Two printed plastic bodies on a radar head screw onto M62 × 1 male threads of bare 6061 aluminium: the head's housing and the ring that holds its front lens. Crews undo the lens ring often, and a printed thread wouldn't last. Design one ring that gives both bodies a durable female thread.

Datum is each body's open end. Both pockets will be cut to suit your ring, but at least 2 mm of printed wall must remain inside Ø70.4. The ring's pocket may be 8 mm deep. In the lens ring it starts at the open end, and the male thread runs right through. In the housing, an O-ring takes the first 1.55 mm, the pocket starts behind it, and the male thread reaches 4.4 mm into the ring.

The load is the head's weight, about 0.25 kg, plus hand tightening. Indoors, with some dust. Two per scanner, 100 a year.

A ring turned from 6061 tube would weigh only 8 g, but both male threads are bare 6061 too, and aluminium on aluminium galls, all the sooner with dust and frequent undoing. The ring is therefore turned from brass tube. It weighs about 26 g, and the two bring the head to 0.29 kg. One design serves both bodies, so there is one set-up for 100 pieces.

The outside is Ø66. With a glue gap of 0.15 mm all round, the pocket is Ø66.3, and the thinner body keeps (70.4 − 66.3) / 2 = 2.05 mm of wall. From the thread's Ø62 to the outside, 2 mm of metal remains.

At 7 mm high, less its two 0.4 mm chamfers, the ring has a bond area of π × 66 × 6.2 = 1,290 mm². For a 0.29 kg head and a hand's torque that is ample. The shorter engagement, 4.4 mm, still gives about three full turns at 1 mm pitch, after the chamfers.

Both ends of the bore are chamfered to Ø62.6, so the thread starts easily and the ring can be bonded in either way round. The outer edges have 0.4 mm chamfers to enter the pocket.

The part in FreeCAD (millimetres):

```python
"""Thread insert, turned from brass. Bonded into the head housing and into the lens retainer.

z = 0 is one end of the ring, not a body's open end; both ends are alike.
"""

import math
import FreeCAD as App
import Part
from FreeCAD import Vector

EDGE = 0.4
HEAD_THREAD = 62
INSERT_D = 66
INSERT_HEIGHT = 7


def chamfered(outline):
    """An outline of (diameter, z) corners, with a chamfer drawn wherever a corner has a third number."""
    points = []
    for k, (d, z, *size) in enumerate(outline):
        for near_d, near_z, *_ in (outline[k - 1], outline[(k + 1) % len(outline)]) if size else ():
            share = size[0] / math.hypot((near_d - d) / 2, near_z - z)
            points.append((d + (near_d - d) * share, z + (near_z - z) * share))
        points += [] if size else [(d, z)]
    return points


def turn(outline):
    """Revolves an outline of (diameter, z) corners about the z axis."""
    points = [Vector(d / 2, 0, z) for d, z in chamfered(outline)]
    half = Part.Face(Part.makePolygon(points + points[:1]))
    return half.revolve(Vector(0, 0, 0), Vector(0, 0, 1), 360)


def insert_outline(bore=HEAD_THREAD):
    return [(HEAD_THREAD + 0.6, 0), (INSERT_D, 0, EDGE), (INSERT_D, INSERT_HEIGHT, EDGE), (HEAD_THREAD + 0.6, INSERT_HEIGHT),
            (bore, INSERT_HEIGHT - (HEAD_THREAD + 0.6 - bore) / 2), (bore, (HEAD_THREAD + 0.6 - bore) / 2)]


result = turn(insert_outline())
Part.show(result)
```
